A walking toy robot keeps its feet level with two long links, one in each leg. Their upper ends turn on one rod that runs right through the motor.

Measured sideways from the robot's middle, the same on both sides:
- motor plates from 9.0 to 9.6 mm, with 2.1 mm holes;
- a loose spacer tube from 9.7 to 20.2 mm, 2.2 mm bore;
- the link from 20.95 to 21.45 mm, with a 2.1 mm hole.

The links swing 6° each way and pull or push with up to 7 N. They must stay on the rod for the toy's life, with a little side play. The rod is pushed through the closed motor from one side, before the tubes and links go on. No threads or loose clips, please: 20,000 robots a year are put together by hand.

Since the rod has to pass the motor first, neither end may have a head beforehand. A plain steel wire, cut and pointed in a header, finds its way through the holes; its ends are formed once the links are on.

The 2 mm wire has 0.1 mm of play in plates and links. The worst section is at the plate, 11.6 mm from the link: 7 × 11.6 / 0.785 = 103 MPa, which drawn wire carries.

Each end is then pinched flat over 2 mm, to half its thickness. The metal spreads to 3.1 mm, so it can't pass the 2.1 mm hole. The round part ends 21.75 mm from the middle, 0.3 mm beyond the link, so the pinch doesn't clamp it. The pinching dies locate on the wire's ends, which makes its cut length the only size that sets this play.

The part in build123d (millimetres):

```python
"""Link rod."""

import math
from functools import cache
from build123d import *

SIDES = (-1, 1)  # right, left
ON_BASE = (Align.CENTER, Align.CENTER, Align.MIN)
LEG_X = 26
LEG_W = 11.3
LEG_PLATE_T = 0.5
LINK_T = 0.5
LINK_X = LEG_X - LEG_W / 2 + LEG_PLATE_T + 0.1
WIRE_D = 2
PINCH_L, PINCH_PLAY = 2, 0.3  # a wire's end, pinched flat to half its thickness
POINT = 0.5


def rounded(corners):
    """A polygon from (x, y, radius) corners; a corner without a radius stays sharp."""
    with BuildSketch(mode=Mode.PRIVATE) as shape:
        points = [corner[:2] for corner in corners]
        turning = sum(a[0] * b[1] - a[1] * b[0] for a, b in zip(points, points[1:] + points[:1]))
        Polygon(*(points if turning > 0 else points[::-1]), align=None)
        for x, y, *radius in corners:
            if radius and radius[0]:
                fillet(shape.vertices().sort_by_distance((x, y, 0))[0], radius[0])
    return shape.sketch


def rod(d, start, end):
    with Locations((0, 0, start)):
        Cylinder(d / 2, end - start, align=ON_BASE)


def pointed(d, z, length):
    """A wire's end that runs on from z, up or down, and is pointed to find its hole."""
    tip = z + length
    outline = rounded([(0, z), (d / 2, z), (d / 2, tip - math.copysign(POINT, length)), (d / 2 - POINT, tip), (0, tip)])
    revolve(Plane.XZ * outline, Axis.Z)


def pinched_end(d, z, way, folded):
    """A wire's end beyond z, pinched flat from the side; until it is set, it is pointed."""
    if not folded:
        return pointed(d, z, way * PINCH_L)
    half, tip = math.pi * d / 4, z + way * PINCH_L
    extrude(Plane.YZ * rounded([(-half, z), (half, z), (half, tip, d / 2), (-half, tip, d / 2)]), d / 4, both=True)


def pinched_rod(d, half, folded):
    """The pinching dies take their places from the rod's ends, so its length sets the end play."""
    with BuildPart() as part:
        rod(d, -half, half)
        for s in SIDES:
            pinched_end(d, s * half, s, folded)
    return part.part


LINK_ROD_END = LINK_X + LINK_T + PINCH_PLAY


@cache
def make_link_rod(folded=True):
    return pinched_rod(WIRE_D, LINK_ROD_END, folded)


result = make_link_rod()
```
